- Closes the front of a robot's right wheel opening from below; carries the arm's pivot and a lift switch.
- Datum: floor under the body's centre; x rearward, y right, z up (mm).
- Opening: x from −64; y 57 to 124; outer front corner cut off from (−64, 120.5) to (−56, 124), corners at y 57 rounded 6 in front and 8 behind; inner bay ends at x −21. The tyre needs all behind x −31 at y 85–105.
- Outer face continues the belly: z 10 to radius 127, z 23 at 150; brush dome round (−86, 88.5), z 7.5, rising to 17.5 at radius 52.
- Chassis bosses face down at (−60, 72, 14), (−26.5, 63, 14), (−58, 119.5, 18.5), for 2.5 screws.
- Pivot: 4 mm pin along y at x −46, z 21, from y 85.3; the arm starts at y 105.5 and must stop 24° down.
- Switch: face at y 73.7, centre x −28.3, z 25.4; peg and screw 6.5 apart.
- Tyre at y 95: thrust 14 N; spring, at y 113, pulls 8 N rearward.
- 100,000 yearly.

The piece is part of the visible belly and a bearing bracket at once, so I mould it in ABS as a 3 mm skin with lugs on top. A gap of 0.25 mm runs round it in the opening.

The arm lies outboard, so both lugs stand inboard of it, at y 88 and y 101.8, each 3.4 mm thick. The tyre's plane at y 95 then falls between them, and its load doesn't tip the pin. The spring, at y 113, does: alone it puts 8 × 23.3 / 13.8 = 13.5 N on the outer lug and 5.5 N the other way on the inner. Even if thrust and spring, 22 N together, came on one lug, the pressure would be 22 / (4 × 3.4) = 1.6 MPa. A low rib joins the lugs.

The edge under the arm is cut to the arm's own shape at 24° down, so the arm comes to rest on a matching face. Raised seats meet the three bosses, and the screw heads are sunk from below, with 1.7 mm left under them. An upright plate with a peg and a screw boss holds the switch.

The model, in CadQuery:

```python
"""Right carrier. The floor of a wheel module, cut from the belly, with the lugs for the arm."""

import math
import cadquery as cq

SIDES = (-1, 1)
WALL = 3
DRAFT, RIB_DRAFT = 1, 0.6
GATE_SINK = 0.6  # how far the gate's pad stands back from the edge
RADIUS = 150
BELLY_Z = 10
BELLY_R = 127
RIM_Z = 23
FLOOR_Z = BELLY_Z + WALL
NOSE_R = 139
DOME_Z, DOME_R = 7.5, 31
AXLE_X = 3
TYRE_D = 67
AXLE_Z = TYRE_D / 2
PIVOT_X, PIVOT_Z, PIVOT_D, ARM_DROP = -46, 21, 4, 24
ARM_Y = 105.5
ARM_END_R = 19
WHEEL_OPENING = [(-64, 57, 6), (-21, 57, 8), (-21, 82), (39.5, 82, 3), (39.5, 106.3, 3), (24.8, 106.3), (24.8, 124, 3), (-56, 124), (-64, 120.5)]
CARRIER_OUTLINE = [*WHEEL_OPENING[:3], (-31.5, 82), (-31.5, 102), (-40.3, 102), (-40.3, 124), *WHEEL_OPENING[-2:]]
CARRIER_SCREWS = [(-60, 72, 14), (-26.5, 63, 14), (-58, 119.5, 18.5)]  # x, y, height of the seat
CARRIER_SEAT_T, LUG_T, INNER_LUG_Y = 1.7, 3.4, 88
CARRIER_GATE_Y = WHEEL_OPENING[0][1] + 0.25 + GATE_SINK
LIFT_SWITCH_X, LIFT_SWITCH_Y, LIFT_SWITCH_Z = -28.3, 79.5, 25.4
FINE = 0.5
COARSE = 0.8
PINION_TEETH = 12
CLUSTER_TEETH = 52
FINAL_TEETH = 39
MOTOR_AT, TRAIN_ANGLE = (2.5, 26), -38  # in the arm, from its pivot
AXLE_AT = (AXLE_X - PIVOT_X, AXLE_Z - PIVOT_Z)
BRUSH_X = -86
BRUSH_Y = 88.5
SWITCH_T = 5.8
SWITCH_PITCH = 6.5
SWITCH_PEG_D = 1.9
PILOT = {1.7: 1.35, 2.2: 1.75, 2.5: 2, 2.9: 2.3}  # cored holes for thread-forming screws


def tan(degrees):
    return math.tan(math.radians(degrees))


def polar(radius, degrees, centre=(0, 0)):
    return centre[0] + radius * math.cos(math.radians(degrees)), centre[1] + radius * math.sin(math.radians(degrees))


def bearing(start, end):
    return math.degrees(math.atan2(end[1] - start[1], end[0] - start[0]))


def outline(workplane, corners, inset=0):
    """A closed wire through corners (x, y) or (x, y, radius), moved inward by inset."""
    if sum(a[0] * b[1] - a[1] * b[0] for a, b in zip(corners, [*corners[1:], corners[0]])) < 0:
        corners = corners[::-1]
    points, bends = [cq.Vector(c[0], c[1], 0) for c in corners], []
    for k, corner in enumerate(corners):
        arrive = (points[k] - points[k - 1]).normalized()
        leave = (points[(k + 1) % len(points)] - points[k]).normalized()
        half = math.atan2(arrive.cross(leave).z, arrive.dot(leave)) / 2
        inward, convex = cq.Vector(0, 0, 1).cross(arrive + leave).normalized(), math.copysign(1, half)
        tip = points[k] + inward * (inset / math.cos(half))
        radius = max(corner[2] - inset * convex, 0.2) if corner[2:] and corner[2] else 0
        run = radius * abs(math.tan(half))
        bends.append((tip - arrive * run, tip + inward * (convex * radius * (1 / math.cos(half) - 1)), tip + leave * run))
    trace = workplane.moveTo(bends[0][0].x, bends[0][0].y)
    for bend, following in zip(bends, [*bends[1:], bends[0]]):
        if (bend[0] - bend[2]).Length > 1e-6:
            trace = trace.threePointArc(bend[1], bend[2])
        trace = trace.lineTo(following[0].x, following[0].y)
    return trace.close()


def block(x0, x1, y0, y1, z0, z1, draft=DRAFT):
    """True to its rectangle at z0, and drafted toward z1."""
    width, depth, lean = x1 - x0, y1 - y0, 2 * (z1 - z0) * tan(draft)
    return (
        cq.Workplane("XY", origin=((x0 + x1) / 2, (y0 + y1) / 2, z0))
        .rect(width, depth)
        .workplane(offset=z1 - z0)
        .rect(width - lean, depth - lean)
        .loft(ruled=True)
    )


def post(x, y, z0, z1, d, draft=DRAFT):
    """A boss or a cored hole, d across at z0 and drafted toward z1."""
    height = abs(z1 - z0)
    cone = cq.Solid.makeCone(d / 2, d / 2 - height * tan(draft), height, cq.Vector(x, y, z0), cq.Vector(0, 0, math.copysign(1, z1 - z0)))
    return cq.Workplane(obj=cone)


def hole(x, y, z0, z1, d):
    return cq.Workplane("XY", origin=(x, y, z0)).circle(d / 2).extrude(z1 - z0)


def pin(x, z, y0, y1, d):
    """A cylinder along y, from y0 to y1."""
    return cq.Workplane("XZ", origin=(x, y0, z)).circle(d / 2).extrude(y0 - y1)


def pilot(x, y, z, depth, screw):
    """The hole for a thread-forming screw, running toward -y, with a lead-in at y."""
    return (
        cq.Workplane("XY", origin=(x, y, z))
        .polyline([(0, 0.1), (screw / 2 + 0.1, 0.1), (PILOT[screw] / 2, -0.4), (PILOT[screw] / 2 - depth * tan(RIB_DRAFT), -depth), (0, -depth)])
        .close()
        .revolve(360, (0, 0, 0), (0, 1, 0))
    )


def turned(profile):
    """A profile of (radius, z) corners turned about z."""
    return outline(cq.Workplane("XZ"), profile).revolve(360, (0, 0, 0), (0, 1, 0))


def across(corners, y0, y1):
    """A profile of (x, z) corners drawn out from y0 to y1."""
    return outline(cq.Workplane("XZ", origin=(0, y0, 0)), corners).extrude(y0 - y1)


def hull(circles):
    """Corners of the outline that lies taut round circles (x, y, radius), listed counter-clockwise."""
    lines = []
    for a, b in zip(circles, [*circles[1:], circles[0]]):
        nx, ny = polar(1, bearing(a, b) - math.degrees(math.acos((a[2] - b[2]) / math.dist(a[:2], b[:2]))))
        lines.append((nx, ny, nx * a[0] + ny * a[1] + a[2]))
    corners = []
    for (ax, ay, a), (bx, by, b), circle in zip([lines[-1], *lines], lines, circles):
        corners.append(((a * by - b * ay) / (ax * by - ay * bx), (ax * b - bx * a) / (ax * by - ay * bx), circle[2]))
    return corners


STAGE = FINE * (PINION_TEETH + CLUSTER_TEETH) / 2
LAST_STAGE = COARSE * (PINION_TEETH + FINAL_TEETH) / 2
FIRST_AT = polar(STAGE, TRAIN_ANGLE, MOTOR_AT)
SPAN = math.dist(FIRST_AT, AXLE_AT)
SECOND_AT = polar(STAGE, bearing(FIRST_AT, AXLE_AT) + math.degrees(math.acos((STAGE**2 + SPAN**2 - LAST_STAGE**2) / (2 * STAGE * SPAN))), FIRST_AT)
ARM_OUTLINE = hull([(0, 0, 5.5), (*AXLE_AT, ARM_END_R), (*SECOND_AT, 16.4), (7.4, 32.4, 5.7), (*MOTOR_AT, 11)])


def pan(inset, top, foot=(BELLY_R, BELLY_Z), rim=(RADIUS, RIM_Z)):
    slope = bearing(foot, rim)
    return turned([(0, foot[1] + inset), (foot[0] - inset * tan(slope / 2), foot[1] + inset), (rim[0] - inset, rim[1] + inset * tan(45 - slope / 2)), (rim[0] - inset, top), (0, top)])


def belly(inset, top):
    """The skin of the underside with the two brush domes, moved inward by inset."""
    dome = turned([(0, DOME_Z + inset), (DOME_R, DOME_Z + inset, 90), (52, DOME_Z + 10 + inset), (52, 22), (0, 22)])
    skirt = pan(inset, 30, (128.5, 6), (NOSE_R, 19))
    skin = pan(inset, top)
    for s in SIDES:
        turn = bearing((BRUSH_X, s * BRUSH_Y), (0, 0))
        placed = dome.rotate((0, 0, 0), (0, 0, 1), turn).translate((BRUSH_X, s * BRUSH_Y, 0))
        skin = skin.union(placed.intersect(skirt))
    return skin


plan = outline(cq.Workplane("XY", origin=(0, 0, 5)), CARRIER_OUTLINE, 0.25).extrude(30)
lowest = outline(
    cq.Workplane("XZ", origin=(PIVOT_X, ARM_Y - 0.2, PIVOT_Z)).transformed(rotate=(0, 0, -ARM_DROP)), ARM_OUTLINE
).extrude(ARM_Y - 0.2 - 130)

inside = belly(WALL, 50)
for x, y, z in CARRIER_SCREWS:
    inside = inside.cut(post(x, y, 5, z, 7.8))
carrier = belly(0, 40).intersect(plan).cut(inside)

for y in (INNER_LUG_Y, ARM_Y - 0.3 - LUG_T):
    lug = across(
        [(PIVOT_X - 5.4, FLOOR_Z - 1), (PIVOT_X + 5.3, FLOOR_Z - 1), (PIVOT_X + 4.6, PIVOT_Z + 4.6, 4), (PIVOT_X - 4.6, PIVOT_Z + 4.6, 4)],
        y - 1,
        y + LUG_T + 1,
    )
    carrier = carrier.union(lug.intersect(block(-60, -30, y - 0.1, y + LUG_T + 0.1, FLOOR_Z - 1, 30, RIB_DRAFT)))

face, boss_x = LIFT_SWITCH_Y - SWITCH_T, LIFT_SWITCH_X + SWITCH_PITCH / 2
carrier = (
    carrier
    .union(block(PIVOT_X - 1, PIVOT_X + 1, INNER_LUG_Y + 1, ARM_Y - 1, FLOOR_Z - 1, PIVOT_Z - 3.5))  # rib between the lugs
    .union(block(PIVOT_X - 2, PIVOT_X + 2, CARRIER_GATE_Y, CARRIER_GATE_Y + 2, FLOOR_Z - 0.5, FLOOR_Z + 2))  # takes the gate, clear of the seam
    .union(block(LIFT_SWITCH_X - 6.4, LIFT_SWITCH_X + 6.4, face - 2.1, face + 0.15, FLOOR_Z - 1, LIFT_SWITCH_Z + 4, RIB_DRAFT))  # switch stand
    .union(pin(LIFT_SWITCH_X - SWITCH_PITCH / 2, LIFT_SWITCH_Z, face - 1, face + 4, SWITCH_PEG_D))
    .union(block(boss_x - 2.1, boss_x + 2.1, face - 6, face - 1, FLOOR_Z - 1, LIFT_SWITCH_Z + 2.2, RIB_DRAFT))
    .cut(pilot(boss_x, face, LIFT_SWITCH_Z, 4.8, 1.7))
    .cut(lowest)
    .cut(pin(PIVOT_X, PIVOT_Z, 80, 110, PIVOT_D + 0.1))
)
for x, y, z in CARRIER_SCREWS:
    carrier = carrier.cut(hole(x, y, 5, 20, 2.8)).cut(post(x, y, z - CARRIER_SEAT_T, 5, 5.1, -DRAFT))

result = carrier
```
